We need the lower skin of a helicopter's main rotor blade, 300 a year. It is glued to an upper skin on the blade's mid-plane. r is the distance from the mast; chord positions run ahead or behind the pitch axis.

Outline: r 196 to 1,557.5; 35 ahead and 105 behind at r 410, 31 and 82 at r 1,480, 14 and 76 at the tip. Between the skins lie a spar (14 thick at r 199, 8 at r 1,480; ±26 wide to r 256, then 17 ahead to 5 behind at r 380 and 7 ahead at r 1,480), foam behind it, and three steel rods 6.5 × 210, 55 g each, centred 20.25 ahead, the outermost ending at r 1,460. At r 222 an 18 mm bush passes through. The root, with a 4 mm plate glued under it, enters half of a 26 mm fork.

The blade turns at 850 rpm and lifts 480 N.

A shell 1,361 long with 1.3 mm skin is too long to inject: from a middle gate the melt would run 680 / 1.3, over 500 wall thicknesses. Glass SMC pressed in matched moulds fills the whole length at once and forms both faces, the aerofoil outside and the seats inside. Faces square to the blade's length would have no draft and drag on the steel as the mould opens: the shell's two ends, the hollow's ends, about 8 deep at r 280 and 1 at r 1,550, and the ends of the rods' pockets, 3.4 deep. So they lean 2°, like the sides of the spar's seat, and open toward the mid-plane. That takes 2 × 3.4 × tan 2° = 0.24 mm from a pocket's length at its floor, and the rods still keep 0.56 of their 0.8 mm end play.

The spar takes the pull to the bush, but further out the glued skins stretch with it and share the load. Beyond r 640 about 1.15 kg of blade pulls 1.15 × 1.06 × 89² = 9.7 kN. There the two skins have about 530 mm² of SMC at 11 GPa, and the glass-epoxy spar 230 mm² at about 22 GPa, so the skins take half: 9,700 / 2 / 530 = 9 MPa, where SMC breaks at about 70. So the shell's job is shape, a good bond and its share of the pull. The spar's seat is 0.8 mm wider all round, filled with epoxy, and runs out into the skin at 1 in 2, so stiffness doesn't jump. Each steel rod has its own pocket, with 4.2 mm of solid nose between one and the next. The outermost pulls 0.055 × 1.355 × 89² = 590 N, and the solid end of its pocket stops it if the glue fails.

The root is flat and 8.83 deep, which leaves room for the plate, its glue and a slip fit in the fork. The trailing edge is 1 mm thick, so the two halves make a blunt 2 mm edge.

The part in FreeCAD (millimetres):

```python
"""Lower blade shell."""

import math
import FreeCAD as App
import Part
from FreeCAD import Vector

ROTOR_R = 1557.5
BLADE_BOLT_R = 222
FORK = 26
BAR_R = 650
PADDLE_Y = 413
PADDLE_WEIGHT_D = 6.5
PADDLE_WEIGHT_X = (PADDLE_Y + 1, BAR_R - 26)
BLADE = [(196, 22, 22, 27, 1), (206, 30, 30, 27, 1), (262, 30, 32, 27, 1), (330, 32, 68, 22, 0.4), (410, 35, 105, 19, 0),
         (640, 35, 103, 18, 0), (760, 34, 90, 17, 0), (1480, 31, 82, 14, 0), (ROTOR_R, 14, 76, 9, 0)]  # radius, nose, tail, thickness, squareness
ROOT_PLATE_T, TANG_END, ROOT_PLAY = 4, 256, 0.05  # the plates are bonded in a jig to a slip fit in the fork, which the blade nut closes on them at 8 N m
TANG = FORK / 2 - ROOT_PLAY - ROOT_PLATE_T - 0.12
BLADE_HOLLOW = [(TANG_END + 24, 27, 38, 19.5, 0.85), (330, 27, 63, 17.8, 0.35), (410, 28, 93, 16.3, 0.05), (640, 28, 91, 15.4, 0.04), (760, 27, 78, 14.3, 0.06),
                (1480, 25, 70, 11.4, 0.05), (1544, 12, 65, 7.3, 0.01), (1550, 11, 60, 2, 0.6)]  # leaves skins of 1.3
SPAR_X, SPAR_T, SPAR_Y, SPAR_ROOT_Y, SPAR_NECK = (199, 1480), (14, 8), -17, 26, 380  # the spar's ends and its thickness there
SPAR = [(SPAR_X[0], -20, 20), (207, -SPAR_ROOT_Y, SPAR_ROOT_Y), (TANG_END, -SPAR_ROOT_Y, SPAR_ROOT_Y), (SPAR_NECK, SPAR_Y, 5), (SPAR_X[1], SPAR_Y, -7)]  # radius, front, rear
SPAR_SLOPE = (SPAR_T[0] - SPAR_T[1]) / 2 / (SPAR_X[1] - SPAR_X[0])
SPAR_PLAY, SPAR_SEAT_R, CAP_RAMP, ROOT_BORE = 0.8, 1, 2, 18  # the spar's seat in the shells is filled with epoxy, and runs out into the skins at 1 in 2
TAIL_LAND = 2
NOSE_WEIGHTS, NOSE_WEIGHT_END, NOSE_WEIGHT_WEB = 3, 1460, 5  # the steel rods in the blade's nose, in a pocket each; the stabilizer bar's paddles take the same rods, hence the names of their sizes
NOSE_WEIGHT_L, NOSE_WEIGHT_Y = PADDLE_WEIGHT_X[1] - PADDLE_WEIGHT_X[0], SPAR_Y - PADDLE_WEIGHT_D / 2
NOSE_WEIGHT_X = [NOSE_WEIGHT_END - k * (NOSE_WEIGHT_L + NOSE_WEIGHT_WEB) for k in range(NOSE_WEIGHTS)]  # their outer ends
BOND = 0.15
DRAFT = 2  # degrees, so that the shell leaves its mould


def both_sides(half):
    return [*half, *((u, -v) for u, v in half[::-1])]


def polygon(points):
    return Part.makePolygon([*points, points[0]])


def outline(points, r, grow=0):
    """A polygon with its corners rounded by r. grow moves the outline outward, for a counterclockwise one in XY."""
    arcs = []
    for a, p, b in zip(points[-1:] + points[:-1], points, points[1:] + points[:1]):
        back, ahead = (a - p).normalize(), (b - p).normalize()
        half = back.getAngle(ahead) / 2
        reach = r / math.tan(half)
        centre = p + (back + ahead).normalize() * (r / math.sin(half))
        radius = r + math.copysign(grow, (p - a).cross(b - p).z)
        arcs.append([centre + (q - centre).normalize() * radius for q in (p + back * reach, p, p + ahead * reach)])
    edges = []
    for c, d in zip(arcs, arcs[1:] + arcs[:1]):
        edges += [Part.Arc(*c).toShape(), Part.makeLine(c[2], d[0])]
    return Part.Wire(edges)


def slab(points):
    """Extrudes a side view, given by (x, z), across the whole blade."""
    return Part.Face(polygon([Vector(x, 200, z) for x, z in points])).extrude(Vector(0, -400, 0))


def bezier(poles):
    curve = Part.BezierCurve()
    curve.setPoles(list(poles))
    return curve.toShape()


def aerofoil(stations, land=0):
    """A blade along x with its nose toward -y, through (radius, nose, tail, thickness, squareness); its tail is no thinner than the land."""
    shape = [(1, 0.09, 0.7), (0.8, 0.42, 1), (0.55, 0.84, 1), (0.3, 1.04, 1), (0.1, 0.84, 1), (0.005, 0.3, 0.7)]  # chord, aerofoil, root block
    soft = [0.45, *[0.48] * len(shape)] * 2  # how far each corner is rounded
    wires = []
    for x, nose, tail, t, square in stations:
        flank = [Vector(x, c * (nose + tail - 0.6) - nose, max(t * (foil + (root - foil) * square), land) / 2) for c, foil, root in shape]
        ring = [Vector(x, tail, 0), *flank, Vector(x, -nose, 0), *(Vector(x, p.y, -p.z) for p in flank[::-1])]
        corners = [(p + (ring[j - 1] - p) * f, p, p + (ring[(j + 1) % len(ring)] - p) * f) for j, (p, f) in enumerate(zip(ring, soft))]
        edges = []
        for c, d in zip(corners, corners[1:] + corners[:1]):
            edges += [bezier(c), Part.makeLine(c[2], d[0])]
        wires.append(Part.Wire(edges))
    return Part.makeLoft(wires, True, True)


def spar_half(x):
    """Half the spar's thickness at a radius."""
    return SPAR_T[0] / 2 - SPAR_SLOPE * (x - SPAR_X[0])


def spar_rear(x):
    """The spar's rear edge at a radius beyond the tang."""
    (x0, _, y0), (x1, _, y1) = SPAR[2:4] if x < SPAR_NECK else SPAR[3:]
    return y0 + (y1 - y0) * (x - x0) / (x1 - x0)


def spar_plan(play, z):
    points = [(x, front) for x, front, _ in SPAR] + [(x, rear) for x, _, rear in SPAR[::-1]]
    return outline([Vector(x, y, z) for x, y in points], 2, play)


def spar_taper(bond=0):
    return both_sides([(x, spar_half(x) + bond) for x in (BLADE[0][0], ROTOR_R)])


def leaned(start, end):
    """A side view between two radii on the mid-plane; below it, both ends draw in by the draft."""
    lean = FORK * math.tan(math.radians(DRAFT))
    return [(start - lean, FORK), (end + lean, FORK), (end - lean, -FORK), (start + lean, -FORK)]


def blade_hollow():
    """The room behind the spar."""
    wires = []
    for x in (TANG_END, SPAR_NECK, ROTOR_R):
        half = [*((spar_rear(x) + CAP_RAMP * rise, spar_half(x) + rise) for rise in (-3, 8)), (110, spar_half(x) + 8)]
        wires.append(polygon([Vector(x, y, z) for y, z in both_sides(half)]))
    hollow = Part.makeLoft(wires, True, True)
    hollow = hollow.common(aerofoil(BLADE_HOLLOW))
    return hollow.common(slab(leaned(BLADE_HOLLOW[0][0], BLADE_HOLLOW[-1][0])))


def nose_pocket(end):
    """The pocket of the nose weight whose outer end lies at this radius."""
    r, start = PADDLE_WEIGHT_D / 2 + BOND, end - NOSE_WEIGHT_L - SPAR_PLAY
    y0, y1 = NOSE_WEIGHT_Y - r, SPAR_Y + r
    section = outline([Vector(start - 1, y, z) for y, z in ((y0, -r), (y1, -r), (y1, r), (y0, r))], PADDLE_WEIGHT_D / 2)
    pocket = Part.Face(section).extrude(Vector(end - start + 2, 0, 0))
    return pocket.common(slab(leaned(start, end)))  # trims it to length


def blade_room():
    """All the room between the shells: the spar's seat, the nose weights' pockets and the hollow."""
    narrowing = SPAR_T[0] * math.tan(math.radians(DRAFT))
    seat = Part.makeLoft([spar_plan(SPAR_PLAY, 0), spar_plan(SPAR_PLAY - narrowing, SPAR_T[0])], True, True)
    seat = seat.common(slab(spar_taper(BOND)))
    floor = max(seat.Faces, key=lambda f: f.CenterOfMass.z)
    seat = seat.makeFillet(SPAR_SEAT_R, floor.Edges)
    other = seat.mirror(Vector(0, 0, 0), Vector(0, 0, 1))
    return seat.multiFuse([other, *(nose_pocket(end) for end in NOSE_WEIGHT_X), blade_hollow()])


def blade_form():
    form = aerofoil(BLADE, TAIL_LAND)
    form = form.common(slab(both_sides([(190, TANG), (TANG_END, TANG), (TANG_END + 16, FORK / 2 + 1), (1600, FORK / 2 + 1)])))
    return form.common(slab(leaned(BLADE[0][0], ROTOR_R)))


shell = blade_form()
shell = shell.cut(Part.makeCylinder(ROOT_BORE / 2, 40, Vector(BLADE_BOLT_R, 0, -20)))
shell = shell.cut(blade_room())
shell = shell.common(Part.makeBox(1400, 400, 40, Vector(180, -200, -40)))  # the lower half

result = shell.removeSplitter()
Part.show(result)
```
